- Datum: the centre of a push button's back rim, at rest; x runs inward, in the direction of the push.
- Job: guide that button, which locks the lid of a pool cleaner, and stop it after 5 mm.
- Button: an oval 40.6 mm wide and 42.6 mm high at its back rim, slightly smaller toward the front. The rim's outer edge has a 0.8 mm chamfer.
- A 7 mm stem on its axis passes inward. A 12 mm washer on the stem's end sets the rest position.
- A coil spring, 11 mm across, pushes the button out with about 8 N.
- A hook 16 mm wide hangs from the button's underside, from x -7.7 to -4.2, and moves with it.
- The lid offers two bosses for 3.5 mm screws at x 0, 44 mm to each side, facing down 12 mm above the axis.
- The button's front slides in the lid's own hole, whose sill bears it from below, from x -17.5 outward.
- A filter box starts 11 mm behind the datum, but only from 21 mm to each side; between, it stands back 35 mm.
- Load: 49 N down on the hook when the cleaner is lifted.
- Wet, chlorinated. 20,000 a year.

Guiding, stopping and holding the spring can all be done by one open cup. At worst each 3 mm ear sees 24.5 × 20 / 17.5 = 28 MPa, near the limit of ABS, so it needs a test.

The oval wall is 2.5 mm thick and follows the button with 0.3 to 0.5 mm of play, so a push off centre does not jam it. The back wall's inner face lies at x 5 and stops the rim after its 5 mm. The spring stands on that wall, and the stem passes through a 7.6 mm hole. The washer outside then holds the button in, without another part.

A notch in the bottom, 19 mm wide at the mouth, lets the hook travel with the button. Its flanks lean 4°, because the mould's halves shut against each other there.

A flat ear on each side, 3 mm thick, lies under the lid's boss. The cup draws along x, and a side core makes the two screw holes.

The part in build123d (millimetres):

```python
"""Latch frame, drawn in its place in the cleaner: the brief's datum lies at (-177, 0, 116), x runs inward and z up."""

import math
from build123d import *

DRAFT = 0.7
LEAN = math.tan(math.radians(DRAFT))
SHUT_OFF = 4  # draft of an edge along which the mould's halves shut on each other
FILLET = 1.3
PLAY = 0.3  # running fit between mouldings
SMALL, MEDIUM, LARGE = 2.9, 3.5, 4.2  # thread-forming screws
CLEAR = {SMALL: 3.2, MEDIUM: 3.9, LARGE: 4.6}
KEEPER_W = 18
BUTTON_Z = 116
BUTTON_W = 40
BUTTON_H = 42
BUTTON_BACK = -177
BUTTON_TRAVEL = 5
LATCH_WALL = 2.5
LATCH_SCREW = (-177, 44)
LATCH_Z = 128
LATCH_STEM = 7
HOOK_X = -184.7
HOOK_T = 3.5
SIDES = (-1, 1)


def outline(points, plane=Plane.XY, corner=0):
    """A polygon on a plane, with rounded corners if asked."""
    if sum(a[0] * b[1] - a[1] * b[0] for a, b in zip(points, points[1:] + points[:1])) < 0:
        points = points[::-1]
    face = Face(Wire.make_polygon([(u, v, 0) for u, v in points]))
    return plane * (face.fillet_2d(corner, face.vertices()) if corner else face)


def across(y):
    """The plane of (x, z) sketches at y; it looks toward -y."""
    return Plane.XZ.offset(-y)


def pad(x0, x1, y0, y1, z0, z1, draft=DRAFT):
    """A drafted block: full size at z0, narrower at z1."""
    shrink = abs(z1 - z0) * math.tan(math.radians(draft))
    (x0, x1), (y0, y1) = sorted((x0, x1)), sorted((y0, y1))
    wedge = Solid.make_wedge(x1 - x0, abs(z1 - z0), y1 - y0, shrink, shrink, x1 - x0 - shrink, y1 - y0 - shrink)
    return wedge.moved(Plane((x0, y1, z0), (1, 0, 0), (0, -1, 0)).location if z1 > z0 else Plane((x0, y0, z0), (1, 0, 0), (0, 1, 0)).location)


def peg(d, start, way, length, draft=DRAFT):
    """A round boss or core pin: d across at its start, narrower at its end."""
    plane = Plane(start, z_dir=way)
    if not draft:
        return Solid.make_cylinder(d / 2, length, plane)
    return Solid.make_cone(d / 2, d / 2 - length * math.tan(math.radians(draft)), length, plane)


DOWN = (0, 0, -1)


def oval(width, height, x, y, z):
    """An ellipse that faces along x."""
    return Wire.make_ellipse(width / 2, height / 2, Plane.YZ.shift_origin((0, y, z)).offset(x))


def corners(part, inside=True):
    """The edges at which two faces meet in a sharp inside corner, or in an outside one."""
    beside = {}
    for face in part.faces():
        for edge in face.edges():
            beside.setdefault(edge, []).append(face)
    normals = {edge: [faces[k].normal_at(edge @ 0.5) for k in (0, -1)] for edge, faces in beside.items()}
    return ShapeList(edge for edge, (a, b) in normals.items() if a.get_angle(b) > 50 and part.is_inside(edge @ 0.5 + (a - b) * 0.1) == inside)


LATCH_BOSSES = [(LATCH_SCREW[0], s * LATCH_SCREW[1], LATCH_Z) for s in SIDES]
LATCH_BACK = BUTTON_BACK + BUTTON_TRAVEL  # inner face of the frame's back wall


def hook_notch():
    """The hook's way in the latch frame. Its flanks lean, since the mould shuts off on them."""
    mouth, half = HOOK_X + HOOK_T, KEEPER_W / 2 + 0.5
    return pad(-5, 5, -half, half, 0, LATCH_BACK - mouth, SHUT_OFF).moved(Plane((mouth, 0, BUTTON_Z - BUTTON_H / 2), (0, 0, 1), (1, 0, 0)).location)


back, mouth = LATCH_BACK + LATCH_WALL, HOOK_X + HOOK_T
grown = lambda grow, x: oval(BUTTON_W + 2 * grow, BUTTON_H + 2 * grow, x, 0, BUTTON_Z)
guide = PLAY + (BUTTON_BACK + 200) * LEAN
with BuildPart() as frame:
    add(Solid.make_loft([grown(guide + LATCH_WALL, back), grown(guide + LATCH_WALL + 0.15, mouth)], True))
    extrude(outline([(mouth, LATCH_Z - 3), (back, LATCH_Z - 2.9), (back, LATCH_Z - 0.1), (mouth, LATCH_Z)], across(0)), LATCH_SCREW[1] + 4.5, both=True)
    add(Solid.make_loft([grown(guide, LATCH_BACK), grown(guide + 0.12, mouth)], True), mode=Mode.SUBTRACT)
    fillet(corners(frame.part), FILLET)
    add(hook_notch(), mode=Mode.SUBTRACT)
    add(peg(LATCH_STEM + 2 * PLAY, (LATCH_BACK, 0, BUTTON_Z), (1, 0, 0), LATCH_WALL, 0), mode=Mode.SUBTRACT)
    add([peg(CLEAR[MEDIUM], at, DOWN, 4, 0) for at in LATCH_BOSSES], mode=Mode.SUBTRACT)

result = frame.part
```
